Two ball bearings, 7 x 14 x 5 mm, sit in a round housing 23 mm in diameter, and this part keeps them in. The outer bearing's face lies level with the housing's end or up to 0.2 mm below it; its inner ring, 9.3 mm across, turns with a 7 mm shaft that passes out through the part. Two screws, M2 in some housings and 2.2 mm thread-forming in others, stand 9 mm from the axis on opposite sides. The shaft can push outward with about 10 N. Along it, 9 mm are free beyond the housing's end, screw heads included. Thirty are needed a year.

It only has to hold an outer ring and stay off the inner one. A flat washer shape does that: 23 mm outside, like the housing, with an 11 mm hole. It overlaps the 14 mm outer ring by 1.5 mm all round and clears the turning ring by 0.85 mm.

With 10 N to hold, 1.5 mm of 5052 sheet is ample, and it leaves 7.5 mm for the screw heads. Holes of 2.4 mm pass both kinds of screw, so one cap serves all housings; 1.3 mm of metal remains outside them. Since the outline is flat, laser cutting makes it complete in one step. Tumbling takes off the burr that would otherwise lift it from the bearing, and it is anodised black.

CAD program (build123d, mm):

```python
"""Barrel cap."""

from functools import cache
from build123d import *

CLEAR = {2: 2.2, 2.2: 2.4, 2.5: 2.6, 2.9: 3.2, 3: 3.4, 4: 4.5, 5: 5.2}
BARREL_D = 23
BARREL_LIP_D = 11
CAP_T = 1.5
BARREL_SCREW_R = 9
CUT = Mode.SUBTRACT


def cap_outline(d, hole_d, screw_r, screw):
    with BuildSketch() as sketch:
        Circle(d / 2)
        Circle(hole_d / 2, mode=CUT)
        with GridLocations(0, 2 * screw_r, 1, 2):
            Circle(CLEAR[screw] / 2, mode=CUT)
    return sketch.sketch


@cache
def make_barrel_cap():
    outline = cap_outline(BARREL_D, BARREL_LIP_D, BARREL_SCREW_R, 2.2)
    with BuildPart() as cap:
        extrude(outline, CAP_T)
    return cap.part


result = make_barrel_cap()
```
